This part joins a finger's moving arch to its carrier on a hand orthosis and makes the arch turn about the wearer's own knuckle. Datum: the knuckle; x to the fingertip, z out of the finger's back; angles from z, forwards positive; mm.

Requirements:
- It snaps on a tongue 13 wide and 2 thick, top at z = 15, front end at x = 10.8. The tongue has sprung barbs, 0.8 high, at x -7 to -3.2, and a rib 4.9 wide below.
- The arch's cheeks are 5.2 apart. Between them are two axles at radius 25.5, at -39° and -19° with the finger at rest, each with two ball bearings, 5 across and 2.3 wide.
- The arch swings 70° forwards and is stopped at both ends. Its roof passes at radius 32.2, its cheeks' lower edges at z = 17.5. Beyond 39° the roof slopes down to the finger: at rest its inner face is closest on the little finger, where it runs from x 22.8, z 23.7 to x 26.2, z 10.3. The back of the thickest finger reaches z = 11.3.
- A cord pulls along the finger with up to 13 N.
- 80 a year.

Nothing can sit at the knuckle itself, so the turning centre has to be made from a distance. A fin carries an arc slot of 25.5 mm radius, and the bearings roll in it.

The slot is 5.25 mm wide, for 0.25 mm of play on the bearings. It runs from -39° to 51°, so its closed ends are the stops for the 70° swing. The axles are only 20° apart, which can raise 13 N along the finger to 13 × cos 19° / sin 20° = 36 N on one of them. The rails are therefore solid: about 2 mm or more inside the slot and up to 3.2 mm outside. The fin is 4.6 mm thick, with 0.3 mm a side to the cheeks, and ends 0.9 mm under the roof. In front, its nose stands 0.6 mm from the slope of the little finger's roof. The bearings' play needs most of both gaps: 0.125 mm either way, on axles 20° apart, lets the cord draw the arch 0.125 / sin 10° = 0.7 mm off centre. That brings the roof up to 0.7 mm nearer to the fin's top, and its slope 0.4 mm nearer to the nose when a bearing meets the slot's end. That leaves 0.2 mm at both. A fin 0.5 mm larger there would be 0.3 mm short: the roof could rub on it, and the arch could meet the nose before the slot's end. The nose is set back only on its outer side, where the wall round the slot's end thins to 1.6 mm; the rail inside the slot keeps its 2 mm.

Below is a channel with 0.3 mm a side round the tongue, a front wall that stops it and pockets for the barbs. The piece is sintered in PA12 on its side, so that layer steps don't roughen the slot's curve.

The part in CadQuery (millimetres):

```python
"""Finger slide. A channel that snaps on a tongue, with a fin whose slot is an arc about the wearer's knuckle."""

import math
import cadquery as cq

PLAY = 0.3  # a side, between sintered pieces that slide on each other
KNUCKLE_RANGE = 70
TONGUE_TOP = 15
TONGUE_THICK = 2
TONGUE_W = 13
TONGUE_END = 10.8
BARB_X = -7
BARB = 0.8
SLIDE_X, SLIDE_W, SLIDE_Z, SLIDE_LIP = (-14, 12), 17, (11.4, 17), 2.2
TRACK_R, TRACK_RAILS, TRACK_PLAY, FIN_THICK, FIN_BACK, FIN_WEB = 25.5, (20.7, 31.3), 0.25, 4.6, 25, 9  # arc guide about the knuckle
TRACK_NOSE = (20.8, 29.7)  # radii of the fin's front end; like the outer rail, it clears the arch's roof with the bearings' play taken up
ROLLER_D = 5
ROLLER_ANGLES = (-39, -19)  # 9 mm apart for the bearings' load
RIM_R = 36.7


def polar(radius, angle):
    """A point at an angle from the upright."""
    return (radius * math.sin(math.radians(angle)), radius * math.cos(math.radians(angle)))


def block(x, y, z):
    """A box between two values of x, y and z."""
    return (
        cq.Workplane("XY")
        .box(abs(x[1] - x[0]), abs(y[1] - y[0]), abs(z[1] - z[0]), centered=False)
        .translate((min(x), min(y), min(z)))
    )


def about(size):
    return (-size / 2, size / 2)


def plate(points):
    """A polygon as thick as the fin."""
    return cq.Workplane("XZ").polyline(points).close().extrude(FIN_THICK / 2, both=True)


def sector(inner, outer, start, end):
    """Part of a ring, between two angles from the upright."""
    middle = (start + end) / 2
    return (
        cq.Workplane("XZ")
        .moveTo(*polar(inner, start))
        .threePointArc(polar(inner, middle), polar(inner, end))
        .lineTo(*polar(outer, end))
        .threePointArc(polar(outer, middle), polar(outer, start))
        .close()
        .extrude(FIN_THICK / 2, both=True)
    )


def arc_slot(radius, start, end, width):
    inner, outer, middle = radius - width / 2, radius + width / 2, (start + end) / 2
    return (
        cq.Workplane("XZ")
        .moveTo(*polar(outer, start))
        .threePointArc(polar(outer, middle), polar(outer, end))
        .tangentArcPoint(polar(inner, end), relative=False)
        .threePointArc(polar(inner, middle), polar(inner, start))
        .tangentArcPoint(polar(outer, start), relative=False)
        .close()
        .extrude(FIN_THICK / 2, both=True)
    )


track, slot = (ROLLER_ANGLES[0], ROLLER_ANGLES[1] + KNUCKLE_RANGE), ROLLER_D + TRACK_PLAY
room = (TONGUE_TOP - TONGUE_THICK - PLAY, TONGUE_TOP + PLAY)
inner, outer = TRACK_RAILS

fin = (
    cq.Workplane("XZ")
    .circle(outer)
    .extrude(FIN_THICK / 2, both=True)
    .intersect(plate([(-FIN_BACK, room[1]), (FIN_WEB, room[1]), (FIN_WEB - 2, TRACK_R - 3), (0, RIM_R), (-FIN_BACK, RIM_R)]))
    .union(sector(inner, outer, track[0] + 10, track[1] - 9))
    .union(arc_slot(sum(TRACK_NOSE) / 2, 0, track[1], TRACK_NOSE[1] - TRACK_NOSE[0]))
    .union(plate([polar(outer, track[1] - 9), polar(TRACK_R, track[1] - 9), polar(TRACK_NOSE[1] - 0.1, track[1] + 2)]))
    .cut(arc_slot(TRACK_R, track[0], track[1], slot))
)

result = (
    block(SLIDE_X, about(SLIDE_W), SLIDE_Z)
    .edges("|X")
    .fillet(1.5)
    .union(fin)
    .cut(block((SLIDE_X[0], TONGUE_END), about(TONGUE_W + 2 * PLAY), room))
    .cut(block((SLIDE_X[0], TONGUE_END), about(TONGUE_W - 2 * SLIDE_LIP), (0, room[1])))
    .cut(block((BARB_X, BARB_X + 4), about(TONGUE_W + 2 * BARB + 2 * PLAY), room))
)
```
